Two greased spur gears turn in an open case on the side of a robot's wrist. This part closes the case.

Datum: the case's flat face, at the first gear's axis; X toward the second gear, whose axis is at X 118.
- The opening is two 126 mm circles round those axes.
- The case's rim runs from X -74 to 193 and ±74 mm across, with sloping corners.
- Eight M6 threads, 14 mm deep: X -64, ±27; X 38 and 88, ±66.5; X 176, ±52.
- Screw heads on the gear shafts end 2 mm below the datum.
- Grease must go in from this side, to both gears, without removing the part.
- No load but knocks and the grease. Oil mist outside. Weight counts. 300 a year.

With only 2 mm above the shaft screws, the inside must stay flat, so a plain plate does the job. I mill it from 10 mm 6061-T6, taped down so that the whole edge can be cut in one go, and paint it.

The outline follows the case's rim, which leaves no ledge for dirt. The flat face takes a bead of flange sealant, so there is no groove to cut.

Eight 6.6 mm holes match the threads. Their 11 mm counterbores are 5 mm deep: half the plate remains under each head, and the head stands only 1 mm proud. An M6x16 screw then reaches 11 mm into the 14 mm thread.

Two M6 holes go right through, one over each gear. Grease goes in there, and short plugs close them.

The model, in FreeCAD:

```python
"""Wrist cover.

The first gear's axis is at X 0, Z 0. The flat face lies at Y -152, and the outside looks to -Y.
X runs against the brief's: the second gear's axis is at X -118.
"""

import math
import FreeCAD as App
import Part
from FreeCAD import Vector

CLEAR = {6: 6.6}


def both(*points):
    """Points, and their images across the u axis."""
    return tuple((u, side * v) for u, v in points for side in (1, -1))


CASE_OUT = -152
COVER_T = 10
CASE = ((74, 0), (72, 32, 10), (25, 74, 25), (-150, 74, 40), (-191, 62, 8), (-193, 0), (-191, -62, 8), (-150, -74, 40), (25, -74, 25), (72, -32, 10))
COVER_TAPS = both((64, 27), (-38, 66.5), (-88, 66.5), (-176, 52))
COVER_GREASE = ((-150, 25), (20, 25))


def outline(y, corners):
    """A closed figure through corners (u, v) or (u, v, radius)."""
    points, runs = [Vector(c[0], y, c[1]) for c in corners], []
    for k, corner in enumerate(corners):
        p = points[k]
        if len(corner) < 3:
            runs.append((p,))
            continue
        a = (points[k - 1] - p).normalize()
        b = (points[(k + 1) % len(points)] - p).normalize()
        half = a.getAngle(b) / 2
        back = corner[2] / math.tan(half)
        middle = (a + b).normalize() * (corner[2] / math.sin(half) - corner[2])
        runs.append((p + a * back, p + middle, p + b * back))
    edges = []
    for run, after in zip(runs, runs[1:] + runs[:1]):
        if len(run) == 3:
            edges.append(Part.Arc(*run).toShape())
        edges.append(Part.LineSegment(run[-1], after[0]).toShape())
    return Part.Face(Part.Wire(edges))


def drilled(points, d, depth):
    """Cutters that go into the cover from its outside."""
    return [Part.makeCylinder(d / 2, depth + 1, Vector(u, CASE_OUT - COVER_T - 1, v), Vector(0, 1, 0)) for u, v in points]


cover = outline(CASE_OUT, CASE).extrude(Vector(0, -COVER_T, 0))
cover = cover.cut(drilled(COVER_TAPS, CLEAR[6], COVER_T + 1))
cover = cover.cut(drilled(COVER_TAPS, 11, 5))
cover = cover.cut(drilled(COVER_GREASE, 6, COVER_T + 3))

result = cover.removeSplitter()
Part.show(result)
```
